- Standing core of a sealed 160 mm hub-motor wheel. It carries stator, electronics and both bearings, and leads some 30 W of winding heat, plus the driver's, into an aluminium leg.
- Depths from the leg face, in mm: 30 mm shaft seal, 3 to 9; bearing of 30 bore, 10 to 17, free to slide, with a wave washer behind it to 18.5; stator of 70 bore, 20 to 42; bearing of 20 bore, 42 to 49; its M20 × 1 nut, 49 to 53; encoder board at 53.5, two M2 screws 14 apart.
- Driver board: ring Ø65/Ø25 from 27.3, thermal pad on its leg side, four M2.5 screws on Ø57.
- Leg: six M4 screws on Ø22.5, settable in 30° steps.
- A four-wire lead runs from the driver's leg side out through the leg face's middle. A ribbon with an 8 × 3 plug joins the boards.
- At assembly a hollow mandrel stands in the hub's 10 mm bore, round the ribbon, and guides the rotor's magnets over the stator.
- Loads: 13 N m; 1.2 and 1.3 kN at the bearings; 55 N m at the leg.
- 1,000 a year.

One piece has to be shaft, heat path and cable duct, so I turn and mill it from 7075-T6 and hard anodise it, which gives the seal a hard track. That track is 0.04 mm smaller than the journal behind it, so the bearing slides over it without scraping. The 20 mm journal, the threads, the bore and the pin's hole are masked, as their sizes leave no room for the coat.

An 8 mm web joins the shaft to the stator's carrier and is the driver's heat sink. A Ø74 flange stops the stator. At its seat, 13 N m is 13/0.035 = 370 N, so a hole for a 2 mm pin straddles the joint and backs up the glue.

Twelve M4 holes give six screws their 30° steps. At the face the drilled section keeps about 16,000 mm⁴: 55,000 × 14/16,000 = 48 MPa.

A slanted 9.5 mm hole takes the lead from a well under its solder joints into the bore, just short of the oval exit. A cross hole of the same size passes the ribbon's plug, whose diagonal is 8.5 mm.

CAD program (build123d, mm):

```python
"""Hub, built about z: z = 0 is the stator's middle, 31 mm from the leg face, and +z points toward the leg."""

from functools import cache
from math import cos, radians, sin, tan
from build123d import *

SLIP_PLAY = 0.02  # inner rings on g6 journals
HARD_COAT = 0.02  # by which the big journal and the seal track have grown when hard anodised and polished
TRACK_PLAY = 0.06  # so that the bearing passes over the seal track
STATOR_PLAY = 0.05
LEAD_IN = 0.5
STATOR_BORE = 70
SHEET = 0.35
SHEETS = 63
STACK = SHEET * SHEETS
PIN_D = 2
PIN_ANGLE = 275  # under a tooth
MAGNET_L = 22
RING_L = MAGNET_L
BIG_BEARING = (30, 42, 7)  # 6806
SMALL_BEARING = (20, 32, 7)  # F6804
SEAT_CORNER = 0.2  # at the foot of a bearing's shoulder; 6806 and F6804 allow R0.3 at most
SMALL_BEARING_Z = -RING_L / 2 - SMALL_BEARING[2]
MILL_CORNER = 5
HUB_FACE_Z = 31
HUB_LEAD = (1, 1.7)  # lets the seal's lip on
MOUNT_HOLES = 12  # leg face: 12 x M4 on a circle of 22.5; cap screws go in every second hole
MOUNT_PCD = 22.5
MOUNT_TAP_DEPTH = 8
MOUNT_DRILL_DEPTH = 11
EXIT = (13, 10.5)
EXIT_BEVEL = 1
EXIT_DEPTH = 8
ZERO_MARK = (8, 8, 2.6, 0.3)  # an arrowhead: radius, angle, length, depth
MARK_CORNER = 0.6
HUB_BORE = 10  # H8, for the guide mandrel
HUB_END_Z = -22.5
THREAD_RELIEF = (18.6, 1.6)  # diameter and width, half under the bearing
TRACK_RUN_OUT = (22.5, 21.5)  # from the seal track up to the journal
WEB_FRONT_Z = 12.5
WEB_BACK_Z = 4.5
FLANGE_D = 74
CARRIER_BORE = 66
CARRIER_BACK_Z = -RING_L / 2
SHAFT_D = 24
PAD_ROOM = 0.8
LUG_R = 4
LUG_AT = 29.5
WAY_D = 9.5  # the ribbon's cross hole and the lead's slanted hole
CROSS_HOLE_Z = -3.5
LEAD_ANGLE = 225
LEAD_SLANT = 38  # from the axis
LEAD_WAY_Z = 20.5  # where the slanted hole meets the axis
RELIEF = (18, 11, 5)  # under the lead's solder joints: radius, diameter, depth
PIN_HOLE_DEPTH = 11
PIN_PILOT = (1.8, 11.6, 11.9)  # the drill before the reamer: diameter, depth at its rim and at its point
SENSOR_TAP_DEPTH = 4.5
SENSOR_DRILL_DEPTH = 6.5
DRIVER_TAP_DEPTH = 6
DRIVER_Z = WEB_BACK_Z - PAD_ROOM
DRIVER_SCREW_R = 28.5
DRIVER_SCREW_ANGLES = (45, 135, 225, 315)
SENSOR_SCREW_R = 7
UP = (Align.CENTER, Align.CENTER, Align.MIN)
DOWN = (Align.CENTER, Align.CENTER, Align.MAX)
LEAD_WAY = Pos(0, 0, LEAD_WAY_Z) * Rot(0, 0, LEAD_ANGLE) * Rot(0, -LEAD_SLANT, 0)


def polar(r, angle):
    return r * cos(radians(angle)), r * sin(radians(angle))


def at_radius(vertices, r):
    return [v for v in vertices if abs(Vector(v.X, v.Y).length - r) < 0.01]


def half_section(points):
    """A closed outline of (radius, z), to be revolved."""
    with BuildSketch(Plane.XZ) as section:
        Polygon(*points, align=None)
    return section.sketch


def tapped_hole(d, pitch, tap_depth, drill_depth):
    """What drill, countersink and tap take out, from z = 0 down."""
    core = (d - pitch) / 2
    with BuildPart() as hole:
        revolve(half_section([(0, 0), (d / 2 + 0.2, 0), (d / 2, -0.2), (d / 2, -tap_depth), (core, -tap_depth), (core, -drill_depth + core * tan(radians(20))), (0, -drill_depth)]), Axis.Z)
    return hole.part


@cache
def pad_floor(margin=0):
    """The web's floor between the four lugs that carry the driver, in plan, less a margin all round."""
    wall = CARRIER_BORE / 2 - margin
    with BuildSketch() as floor:
        Circle(wall)
        with Locations([polar(LUG_AT, a) for a in DRIVER_SCREW_ANGLES]):
            Circle(LUG_R + margin, mode=Mode.SUBTRACT)
        fillet([v for v in at_radius(floor.vertices(), wall) if abs(v.Y) > 1], MILL_CORNER - margin)
    return floor.sketch


def wire_exit():
    with BuildSketch() as oval:
        SlotOverall(*EXIT, rotation=90)
    return oval.sketch


def zero_mark():
    radius, angle, length, _ = ZERO_MARK
    with BuildSketch() as arrow:
        with Locations(Rot(0, 0, angle) * Pos(radius, 0)):
            RegularPolygon(length * 2 / 3, 3)
        fillet(arrow.vertices(), MARK_CORNER)
    return arrow.sketch


big, small, seat = (BIG_BEARING[0] - SLIP_PLAY - HARD_COAT) / 2, (SMALL_BEARING[0] - SLIP_PLAY) / 2, (STATOR_BORE - STATOR_PLAY) / 2
track = (BIG_BEARING[0] - TRACK_PLAY - HARD_COAT) / 2
with BuildPart() as hub:
    # Seal track and journal, web with the stator's flange and seat, small journal with the lock nut's thread
    revolve(half_section([(HUB_BORE / 2, HUB_FACE_Z), (track - HUB_LEAD[0], HUB_FACE_Z), (track, HUB_FACE_Z - HUB_LEAD[1]), (track, TRACK_RUN_OUT[0]),
                          (big, TRACK_RUN_OUT[1]), (big, WEB_FRONT_Z), (FLANGE_D / 2, WEB_FRONT_Z), (FLANGE_D / 2, STACK / 2), (seat, STACK / 2), (seat, CARRIER_BACK_Z + LEAD_IN),
                          (seat - LEAD_IN, CARRIER_BACK_Z), (small, CARRIER_BACK_Z), (small, HUB_END_Z + LEAD_IN), (small - LEAD_IN, HUB_END_Z),
                          (HUB_BORE / 2, HUB_END_Z)]), Axis.Z)
    fillet(hub.edges().filter_by(GeomType.CIRCLE).sort_by_distance((small, 0, CARRIER_BACK_Z))[0], SEAT_CORNER)
    with BuildSketch(Plane.XY.offset(SMALL_BEARING_Z)):
        Circle(SHAFT_D / 2)
        Circle(THREAD_RELIEF[0] / 2, mode=Mode.SUBTRACT)
    extrude(amount=THREAD_RELIEF[1] / 2, both=True, mode=Mode.SUBTRACT)
    # Leg face: wire exit, mounting holes and zero mark
    with BuildSketch(Plane.XY.offset(HUB_FACE_Z)):
        add(wire_exit())
    extrude(amount=-EXIT_DEPTH, mode=Mode.SUBTRACT)
    chamfer(hub.faces().sort_by(Axis.Z)[-1].inner_wires()[0].edges(), EXIT_BEVEL)
    with Locations((0, 0, HUB_FACE_Z)), PolarLocations(MOUNT_PCD / 2, MOUNT_HOLES):
        add(tapped_hole(4, 0.7, MOUNT_TAP_DEPTH, MOUNT_DRILL_DEPTH), mode=Mode.SUBTRACT)
    with BuildSketch(Plane.XY.offset(HUB_FACE_Z)):
        add(zero_mark())
    extrude(amount=-ZERO_MARK[3], mode=Mode.SUBTRACT)
    # The driver's room, and the thermal pad's floor
    with BuildSketch(Plane.XY.offset(CARRIER_BACK_Z)):
        Circle(CARRIER_BORE / 2)
        Circle(SHAFT_D / 2, mode=Mode.SUBTRACT)
    extrude(amount=DRIVER_Z - CARRIER_BACK_Z, mode=Mode.SUBTRACT)
    with BuildSketch(Plane.XY.offset(DRIVER_Z)):
        add(pad_floor())
        Circle(SHAFT_D / 2, mode=Mode.SUBTRACT)
    extrude(amount=PAD_ROOM, mode=Mode.SUBTRACT)
    # The lead's way: a well under its solder joints, and a slanted hole from there toward the wire exit
    with Locations((*polar(RELIEF[0], LEAD_ANGLE), WEB_BACK_Z)):
        Cylinder(RELIEF[1] / 2, RELIEF[2], align=UP, mode=Mode.SUBTRACT)
    with Locations(LEAD_WAY):
        Cylinder(WAY_D / 2, STATOR_BORE / 2, align=DOWN, mode=Mode.SUBTRACT)
    # The driver's M2.5 holes, the locking pin's hole
    with Locations(Location((0, 0, DRIVER_Z), (180, 0, 0))), Locations([polar(DRIVER_SCREW_R, a) for a in DRIVER_SCREW_ANGLES]):
        Hole(2.5 / 2, DRIVER_TAP_DEPTH)
        Hole(2.05 / 2, WEB_FRONT_Z - DRIVER_Z)
    with Locations((0, 0, WEB_FRONT_Z)):
        with Locations(polar(STATOR_BORE / 2, PIN_ANGLE)):
            pilot, rim, point = PIN_PILOT
            Hole(PIN_D / 2, PIN_HOLE_DEPTH)
            Hole(pilot / 2, rim)
            with Locations((0, 0, -rim)):
                Cone(0, pilot / 2, point - rim, align=DOWN, mode=Mode.SUBTRACT)
    # The ribbon's cross hole, which passes its plug, and the encoder's M2 holes
    with Locations(Location((0, 0, CROSS_HOLE_Z), (0, 90, 0))):
        Cylinder(WAY_D / 2, FLANGE_D / 2, align=UP, mode=Mode.SUBTRACT)
    with Locations(Location((0, 0, HUB_END_Z), (180, 0, 0))), PolarLocations(SENSOR_SCREW_R, 2):
        add(tapped_hole(2, 0.4, SENSOR_TAP_DEPTH, SENSOR_DRILL_DEPTH), mode=Mode.SUBTRACT)

result = hub.part
```
